- Turns a valve's stem by 90 degrees, driven by two racks in an air cylinder. 3,000 a year.
- Datum: where its upright axis crosses the cylinder's.
- Racks: module 2, 20 degrees, 36 mm high, centred; reference lines 16.6 off the axis, 25.1 travel.
- Housing: 40 bore open below to -56; bearing for a 24 journal at 40 to 50.5; 22 bore up to the deck at 56.
- Stem: 16.9 square, reaching up to -46.
- Stop cam at 22 to 30: hexagon hole 25 across flats, one corner cut 13 from the axis.
- Lower split bearing: 37 bore, 5.8 wide. O-rings: 36 x 2.5 and 19 x 2.
- Washers reach 58, then a 20 mm circlip.
- Top at 76: 4 mm slot, M6 thread; a cap grips 16 round with flats 12 apart.
- Shut: slot across the cylinder, cut corner along it; the stem's square has its sides along and across it, and each rack has a tooth gap abreast of the axis.
- 104 N·m at 6 bar, 138 at 8.

Teeth, square and stop hexagon all carry the full torque, so this is C45: turned, hobbed, broached, hardened and nickel plated. The hexagon's cut corner sets the stop cam's angle, but not which face is up. Upside down, the cam's stops would lie a quarter turn out, so it needs a mark on its upper face.

Apart from necks and grooves, every diameter shrinks going up: 39.5 at the foot, 37.2 over the teeth, then the hexagon, 23.9, 21.5, 19.9 and 16. The pinion therefore goes in from below through the 40 mm bore. Air acts on the larger lower seal and pushes it back out with 0.8 MPa x (1,257 - 380) mm² = 0.7 kN, which the circlip on the deck holds.

The necks beside the teeth are 28 mm, just under the 28.2 root, so the hob runs out freely. The profile shift that the rack lines imply keeps 16 teeth from being undercut.

The square socket is 17 mm and 19 deep. A 17.5 mm round hole goes 4 mm further and takes the broach's chips. The groove depths squeeze the O-rings by 20 and 25%.

The model, in FreeCAD:

```python
"""Pinion."""

import math
import FreeCAD as App
import Part
from FreeCAD import Vector

PITCH = {2.5: 0.45, 3: 0.5, 4: 0.7, 5: 0.8, 6: 1, 8: 1.25, 10: 1.5}
PLAY = 0.1
SQUARE = 17
HALF_HIGH = 56
DRIVE_HIGH = 20
DRIVE_SLOT = 4
MOUTH = 95
MODULE, TEETH, SHIFT, BACKLASH, FACE = 2, 16, 0.3, 0.1, 36
PITCH_R, TOOTH_PITCH = MODULE * TEETH / 2, math.pi * MODULE
RACK_LINE = PITCH_R + SHIFT * MODULE
LOW_BORE, TOP_BORE, JOURNAL_PLAY, PINION_NECK, LOW_JOURNAL, PINION_FOOT = 40, 22, 0.5, 28, -42, -55.5
LOW_GROOVE, LOW_BAND = (36, -53.5, -50.35), (37, -49, -43)
TOP_JOURNAL = 24
BEARING_TOP = 50.5
TOP_GROOVE = (19, 52, 54.65)
CLIP_GROOVE = (19, 58, 59.3)
CLIP_SEAT = 20
DRIVE = 16
DRIVE_FROM = 62
DRIVE_FLATS = 12
FLATS_HIGH = 9
SOCKET_DEEP, PILOT, PILOT_DEEP, DRIVE_THREAD = 19, SQUARE + 0.5, 23, 12  # ISO 5211 socket; M6 of VDI/VDE 3845
CAM_HEX = 25
CAM_KEY = 13
CAM_FOOT = 22
CAM_T = 8
END_FLOAT = 0.5


def rod(d, z0, z1):
    """A cylinder from z0 to z1."""
    return Part.makeCylinder(d / 2, abs(z1 - z0), Vector(0, 0, min(z0, z1)))


def chamfered_rod(d, z0, z1, chamfer):
    """A cylinder from z0 to z1 with a chamfer at the top."""
    cone = Part.makeCone(d / 2, d / 2 - chamfer, chamfer, Vector(0, 0, z1 - chamfer))
    return rod(d, z0, z1 - chamfer).fuse(cone)


def groove(d, z0, z1):
    """The ring to cut for a groove turned down to d."""
    return rod(MOUTH, z0, z1).cut(rod(d, z0, z1))


def flats(across, z0, z1):
    """The blocks to cut for two flats that face along x."""
    right = Part.makeBox(20, 40, z1 - z0, Vector(across / 2, -20, z0))
    left = Part.makeBox(20, 40, z1 - z0, Vector(-across / 2 - 20, -20, z0))
    return right.fuse(left)


def tapped(d, deep, z):
    """A blind thread down from z, and its tap drill two pitches further."""
    pitch = PITCH[d]
    return rod(d, z, z - deep).fuse(rod(round(d - pitch, 1), z, z - deep - 2 * pitch))


def pinion_teeth():
    """The outline of the gear."""
    base, tip, root = PITCH_R * math.cos(math.radians(20)), RACK_LINE + MODULE, RACK_LINE - 1.25 * MODULE
    involute = lambda r: math.tan(math.acos(base / r)) - math.acos(base / r)
    thick = TOOTH_PITCH / 2 + 2 * SHIFT * MODULE * math.tan(math.radians(20)) - BACKLASH
    half = lambda r: thick / 2 / PITCH_R + involute(PITCH_R) - involute(r)
    polar = lambda r, angle: Vector(r * math.cos(angle), r * math.sin(angle), 0)
    radii = [base + (tip - base) * (k / 5) ** 1.5 for k in range(6)]
    step = 2 * math.pi / TEETH

    edges = []
    for tooth in range(TEETH):
        mid = tooth * step
        rise = [polar(r, mid - half(r)) for r in radii]
        fall = [polar(r, mid + half(r)) for r in reversed(radii)]
        rise_curve, fall_curve = Part.BSplineCurve(), Part.BSplineCurve()
        rise_curve.interpolate(rise)
        fall_curve.interpolate(fall)
        foot = polar(root, mid + half(base))
        next_foot = polar(root, mid + step - half(base))
        edges += [
            Part.LineSegment(polar(root, mid - half(base)), rise[0]).toShape(),
            rise_curve.toShape(),
            Part.Arc(rise[-1], polar(tip, mid), fall[0]).toShape(),
            fall_curve.toShape(),
            Part.LineSegment(fall[-1], foot).toShape(),
            Part.Arc(foot, polar(root, mid + step / 2), next_foot).toShape(),
        ]
    return Part.Wire(edges)


def cam_seat(high, play=0):
    """A hexagon with one corner cut off, so that the stop cam, right face up, fits at one angle only."""
    corner = Part.makeBox(CAM_HEX, 2 * CAM_HEX, high, Vector(CAM_KEY - play / 2, -CAM_HEX, 0))
    radius = (CAM_HEX - play) / math.cos(math.radians(30)) / 2
    points = [
        Vector(radius * math.cos(math.radians(60 * k)), radius * math.sin(math.radians(60 * k)), 0)
        for k in range(6)
    ]
    hexagon = Part.Face(Part.makePolygon(points + points[:1]))
    return hexagon.extrude(Vector(0, 0, high)).cut(corner)


top = HALF_HIGH + DRIVE_HIGH
around_seat = rod(MOUTH, CAM_FOOT, CAM_FOOT + CAM_T).cut(cam_seat(top, PLAY))
pinion = chamfered_rod(PINION_NECK, LOW_JOURNAL, CAM_FOOT + CAM_T - PLAY, 1).cut(around_seat)
for part in (
    rod(LOW_BORE - JOURNAL_PLAY, PINION_FOOT, LOW_JOURNAL),
    chamfered_rod(TOP_JOURNAL - PLAY, CAM_FOOT, BEARING_TOP - END_FLOAT, 0.5),
    rod(TOP_BORE - JOURNAL_PLAY, CAM_FOOT, HALF_HIGH - 0.5),
    rod(CLIP_SEAT - PLAY, 0, DRIVE_FROM),
    rod(DRIVE, 0, top),  # knurled where the cap grips it
):
    pinion = pinion.fuse(part)
for seat in (LOW_GROOVE, LOW_BAND, TOP_GROOVE, CLIP_GROOVE):
    pinion = pinion.cut(groove(*seat))
pinion = pinion.cut(flats(DRIVE_FLATS, top - FLATS_HIGH, top))

slot = Part.makeBox(DRIVE_SLOT, 2 * DRIVE, DRIVE_SLOT, Vector(-DRIVE_SLOT / 2, -DRIVE, top - DRIVE_SLOT))
pinion = pinion.cut(slot).cut(tapped(6, DRIVE_THREAD, top))

socket = Part.makeBox(SQUARE, SQUARE, SOCKET_DEEP, Vector(-SQUARE / 2, -SQUARE / 2, PINION_FOOT))
pinion = pinion.cut(socket).cut(rod(PILOT, PINION_FOOT, PINION_FOOT + PILOT_DEEP))

half_gear = Part.Face(pinion_teeth()).extrude(Vector(0, 0, FACE / 2))
pinion = pinion.fuse(half_gear).fuse(half_gear.mirror(Vector(0, 0, 0), Vector(0, 0, 1)))

result = pinion.removeSplitter()
Part.show(result)
```
